What it does: closes the underside of a servo case, holds the circuit board up in its seat and grips the lead.

- Datum: the rim that meets the sleeve, z 0, with depths downward; x from the middle toward the lead; mm.
- Sleeve: outline 40.3 x 20.2, peg holes Ø2.0 at x -3.3, y ±7.8; a notch for the lead at the +x end, 6.0 wide and 0.9 high from the rim.
- Four 2 mm screws on 35.8 x 15.6, driven from below. Heads Ø4.0 x 0.65, each with an O-ring 2 x 0.5; nothing may stand out below.
- The Ø17 motor at x -10.2 hangs 2.2 deep, its tags 3.6.
- The board is 17.8 wide, from x -1.0 to 17.4, with both corners at the +x end cut off by 3.6 to pass the screws, and its underside is level with the rim. A foam pad 6 x 10 x 3 at x 8.6 has to press it up.
- The lead's soft neck, 6.4 x 3.6, is centred 0.7 deep at the +x end.
- A 1 m drop in the mailer; dust. 30,000 a year.

A shallow tray with posts and ribs is a plain open-and-shut moulding. PA6-GF30 suits the knocks, with walls and floor of 1.2. At 5.4 high it clears the motor's tags by 0.6.

Each corner is relieved 0.7 on the outside, so the 0.65 screw heads stay inside the underside, and the floor steps up over them to keep its thickness. A seat 0.4 deep squeezes each 0.5 O-ring by a fifth.

Three ribs hold the foam pad 2.1 below the board, which squeezes it by 30%. The pad alone would let the board jump in a drop, so four ledges stand 0.15 under its edges. They don't touch it, because a thick board would then hold the case open.

The notch is 6.0 wide, and with the sleeve's share 3.2 high, so closing the case squeezes the lead's neck by 0.4 each way. Pegs of 1.9 locate the rim.

The model, in FreeCAD:

```python
"""Bottom cover.

Here z = 0 is the underside and z runs upward; the rim that meets the sleeve, the brief's datum, lies at z = 5.4.
"""

import math

import FreeCAD as App
import Part
from FreeCAD import Vector

CORE_DRAFT = 0.6
EDGE_R = 0.3
LEAD_IN = 0.3
CLOSE_PLAY = 0.05
CASE_L = 40.3
CASE_W = 20.2
CORNER_R = 0.8
SLEEVE_Z = 5.4
SCREW_PITCH_X, SCREW_PITCH_Y, SCREW_HOLE = 35.8, 15.6, 2.2
PEG_X = -3.3
PEG_D = 1.9
PEG_H = 1.5
BOTTOM_WALL, RECESS_L, RECESS_H, RECESS_R = 1.2, 5.2, 0.7, 2.5
FLOOR_R = 0.25
SCREW_POST_D = 4.2
SCREW_SEAL_SEAT = 3.25
SCREW_SEAL_DEPTH = 0.4
LEDGE_XS, LEDGE_W, LEDGE_REACH = (1.5, 12.0), 1.0, 0.9  # catch the board in a knock
LEDGE_GAP = 0.15  # so that a thick board can't hold the case open
PAD_X, PAD_L, PAD_W, PAD_T, PAD_SQUEEZE = 8.6, 6.0, 10.0, 3.0, 0.3  # the pad presses the board into the sleeve's rebate
PAD_Z, PAD_RIBS, PAD_RIB_W = SLEEVE_Z - PAD_T * (1 - PAD_SQUEEZE), 3, 0.9
LEAD_Z = 4.7
FLANGE_T = 1.6
NECK_W = 6.0
NECK_H = 3.2
CASE_SCREWS = [(sx * SCREW_PITCH_X / 2, sy * SCREW_PITCH_Y / 2) for sx in (-1, 1) for sy in (-1, 1)]
PEGS = [(PEG_X, side * SCREW_PITCH_Y / 2) for side in (-1, 1)]
CASE_CORNERS = [(sx * CASE_L / 2, sy * CASE_W / 2) for sx in (-1, 1) for sy in (-1, 1)]
UP = Vector(0, 0, 1)


def join_arcs(arcs):
    """Close a loop of arcs with straight lines."""
    edges = []
    for arc, following in zip(arcs, arcs[1:] + arcs[:1]):
        edges.append(arc)
        edges.append(Part.makeLine(arc.Vertexes[-1].Point, following.Vertexes[0].Point))
    return Part.Wire(edges)


def rectangle(length, width, x, y, z):
    a, b = length / 2, width / 2
    return Part.makePolygon([
        Vector(x - a, y - b, z),
        Vector(x + a, y - b, z),
        Vector(x + a, y + b, z),
        Vector(x - a, y + b, z),
        Vector(x - a, y - b, z),
    ])


def rounded_rectangle(length, width, radius, x, y, z):
    a, b = length / 2 - radius, width / 2 - radius
    return join_arcs([
        Part.makeCircle(radius, Vector(x + a, y + b, z), UP, 0, 90),
        Part.makeCircle(radius, Vector(x - a, y + b, z), UP, 90, 180),
        Part.makeCircle(radius, Vector(x - a, y - b, z), UP, 180, 270),
        Part.makeCircle(radius, Vector(x + a, y - b, z), UP, 270, 360),
    ])


def slot(separation, radius, x, y, z):
    """A slot that runs along y."""
    return join_arcs([
        Part.makeCircle(radius, Vector(x, y + separation / 2, z), UP, 0, 180),
        Part.makeCircle(radius, Vector(x, y - separation / 2, z), UP, 180, 360),
    ])


def loft(top, bottom):
    return Part.makeLoft([top, bottom], True, True)


def peg():
    pin = Part.makeCylinder(PEG_D / 2, PEG_H)
    return pin.makeChamfer(LEAD_IN, [e for e in pin.Edges if e.CenterOfMass.z > PEG_H - 0.01])


depth, post = SLEEVE_Z - BOTTOM_WALL, SCREW_POST_D
spread = depth * math.tan(math.radians(CORE_DRAFT))


def drafted_block(length, width, x, y, z):
    """A block that widens downward from z."""
    return loft(
        rectangle(length, width, x, y, z),
        rectangle(length + 2 * spread, width + 2 * spread, x, y, z - depth),
    )


# the tray's sharp corners vanish in the screw posts
tray_l, tray_w = CASE_L - 2 * BOTTOM_WALL, CASE_W - 2 * BOTTOM_WALL
tray = loft(
    rectangle(tray_l, tray_w, 0, 0, SLEEVE_Z),
    rectangle(tray_l - 2 * spread, tray_w - 2 * spread, 0, 0, BOTTOM_WALL),
)
tray = tray.makeFillet(FLOOR_R, [e for e in tray.Edges if e.CenterOfMass.z < BOTTOM_WALL + 0.01])

# screw posts
for sx in (-1, 1):
    for sy in (-1, 1):
        x, y = sx * (SCREW_PITCH_X + post) / 2, sy * (SCREW_PITCH_Y + post) / 2
        foot = 2 * (post + spread)
        tray = tray.cut(loft(
            rounded_rectangle(2 * post, 2 * post, post / 2, x, y, SLEEVE_Z),
            rounded_rectangle(foot, foot, post / 2 + spread, x, y, BOTTOM_WALL),
        ))

# ledges under the board
for x in LEDGE_XS:
    for side in (-1, 1):
        y = side * (CASE_W / 2 - BOTTOM_WALL)
        tray = tray.cut(drafted_block(LEDGE_W, 2 * LEDGE_REACH, x, y, SLEEVE_Z - LEDGE_GAP))

# ribs under the pad
rib_pitch = (PAD_L - PAD_RIB_W) / (PAD_RIBS - 1)
for i in range(PAD_RIBS):
    x = PAD_X + (i - (PAD_RIBS - 1) / 2) * rib_pitch
    tray = tray.cut(drafted_block(PAD_RIB_W, PAD_W, x, 0, PAD_Z))

# the floor steps up over the corner recesses
step = 2 * (RECESS_L + BOTTOM_WALL)
for x, y in CASE_CORNERS:
    outline = rounded_rectangle(step, step, RECESS_R + BOTTOM_WALL, x, y, BOTTOM_WALL)
    tray = tray.cut(Part.Face(outline).extrude(Vector(0, 0, RECESS_H)))

# posts under the pegs
peg_post_r = (PEG_D + EDGE_R) / 2
for x, y in PEGS:
    post_y = y + y / abs(y) * PEG_D / 2
    tray = tray.cut(loft(
        slot(PEG_D, peg_post_r, x, post_y, SLEEVE_Z),
        slot(PEG_D, peg_post_r + spread, x, post_y, BOTTOM_WALL),
    ))

case_inset = SLEEVE_Z * math.tan(math.radians(CORE_DRAFT))
cover = loft(
    rounded_rectangle(CASE_L, CASE_W, CORNER_R, 0, 0, SLEEVE_Z),
    rounded_rectangle(CASE_L - 2 * case_inset, CASE_W - 2 * case_inset, CORNER_R - case_inset, 0, 0, 0),
)
for x, y in CASE_CORNERS:
    outline = rounded_rectangle(2 * RECESS_L, 2 * RECESS_L, RECESS_R, x, y, 0)
    cover = cover.cut(Part.Face(outline).extrude(Vector(0, 0, RECESS_H)))
cover = cover.cut(tray)
for x, y in PEGS:
    cover = cover.fuse(peg().translated(Vector(x, y, SLEEVE_Z)))
cover = cover.cut(Part.makeBox(
    2 * FLANGE_T, NECK_W, NECK_H,
    Vector(CASE_L / 2 - FLANGE_T, -NECK_W / 2, LEAD_Z - NECK_H / 2),
))
for x, y in CASE_SCREWS:
    base = Vector(x, y, RECESS_H)
    cover = cover.cut(Part.makeCylinder(SCREW_SEAL_SEAT / 2, SCREW_SEAL_DEPTH, base))
    cover = cover.cut(Part.makeCone(SCREW_HOLE / 2, SCREW_HOLE / 2 + CLOSE_PLAY, SLEEVE_Z - RECESS_H, base))

result = cover.removeSplitter()
Part.show(result)
```
